A pump's delivery valve is a sprung ball in a stepped bore, closed by a screw plug. Something must limit the ball's lift and hold the spring straight. Depths run from the bore's open face.

- Port: 15.25 mm across inside its thread, 18 mm deep. The tightened plug ends 10.5 mm deep and must seat on its sealing ring, not on this part.
- Ball room: 7.5 mm across, from 18 to 33 mm deep.
- Ball: 6 mm steel; shut, its near side is 28 mm deep. It should lift 2 mm.
- Outlet: a 5 mm hole enters the ball room from below, centred 22 mm deep. The ball must not cover it.
- Spring: 6 mm outside, 5 mm inside; its back end belongs 17 mm deep.
- Little room for trapped air before the plug.
- Worst push from the ball: 70 bar over its full section, 198 N.
- Mineral oil, -5 to 40 °C. Make 1,000 a year.

A headed pin does all of this, and it can be turned and parted off in one go. Brass cuts freely and is strong enough: over the stem's chamfered end, 3 mm across, the ball's worst push averages 198 / 7.1 = 28 MPa. The ball touches that flat end at a point, though, and dents it until the brass, with a hardness of about 1,000 MPa, carries the push on 198 / 1,000 = 0.2 mm². Such a dent is 0.5 mm across and 0.25² / (2 x 3) = 0.01 mm deep, which hardly adds to the 2 mm lift.

The head is 15 mm across, so it slides in through the 15.25 mm port and keeps the stem central. Its 6.5 mm length runs from the plug's end to 17 mm deep, where the spring must stand. That leaves 1 mm before the port's floor, so the plug can tighten on its ring without jamming the stop. The head also fills most of the space in which air would collect.

The stem is 4 mm thick, inside a 5 mm spring, and 9 mm long. It ends 26 mm deep and stops the ball after 2 mm. The outlet hole begins at 24.5 mm, so the open ball stays 1.5 mm short of it. The spring holds the stop against the plug, and nothing else has to fix it.

CAD program (CadQuery, mm):

```python
"""Ball stop. Guides the delivery spring and limits its ball's lift; its head fills the room before the plug.

z = 0 is the head's face on which the spring stands, 17 mm deep in the bore; +z points to the bore's open face.
"""

import cadquery as cq

EDGE = 0.5
STOP_HEAD, STOP_STEM = (15, 6.5), (4, 9)

head = cq.Workplane("XY").circle(STOP_HEAD[0] / 2).extrude(STOP_HEAD[1])
stem = (
    cq.Workplane("XY")
    .circle(STOP_STEM[0] / 2)
    .extrude(-STOP_STEM[1])
    .faces("<Z")
    .edges()
    .chamfer(EDGE)
)

result = head.union(stem)
```
